Six teeth of a 15 mm wide belt, 30 mm of its length, lie in a toothed plate inside a clamp's window, 16 mm wide. Once they are in mesh there is 2.4 mm of room above the belt's back, and the 2 mm high teeth must never climb out. Two M4 screws press down from above, 8 and 22 mm from the belt's end, with up to 375 N each; their tips are pegs 2.5 mm across and 1.2 mm long. Needed: 2,400 a year of a part that goes in endways after the belt, spreads this force over the belt's back and can't creep out.

A flat strip is enough: 15.2 × 30 mm, as wide as the window comfortably allows and as long as the grip. It is laser-cut from 2 mm sheet and tumbled, so that no sharp edge works into the belt.

The thickness does the real work. Without the strip the belt has 2.4 mm to lift, enough to pass its 2 mm teeth over the plate. With the strip only 0.4 mm is left, so the teeth can't climb even if the screws loosen.

Each peg stands in a 2.8 mm hole and keeps the strip from creeping. The peg is shorter than the strip is thick and never reaches the belt. The screw's shoulder presses on the ring round the hole: 375 N on 6.4 mm² is 59 MPa, well within 304 stainless.

CAD program (FreeCAD, mm):

```python
"""Pressure strip."""

import FreeCAD as App
import Part
from FreeCAD import Vector

BELT_PITCH = 5
GRIP_TEETH = 6
GRIP_L = GRIP_TEETH * BELT_PITCH
GRIP_W = 16
GRIP_R = 0.4
JAW_W = GRIP_W - 2 * GRIP_R
STRIP_T, STRIP_HOLE_D = 2, 2.8  # lies on the belt's back, and leaves the teeth no room to lift
GRIP_SCREWS = (8, 22)

part = Part.makeBox(JAW_W, GRIP_L, STRIP_T, Vector(-JAW_W / 2, 0, 0))
corners = [e for e in part.Edges if abs(e.CenterOfMass.z - STRIP_T / 2) < 1e-6]
part = part.makeFillet(STRIP_T, corners)
for y in GRIP_SCREWS:
    part = part.cut(Part.makeCylinder(STRIP_HOLE_D / 2, STRIP_T + 2, Vector(0, y, -1)))

result = part
Part.show(result)
```
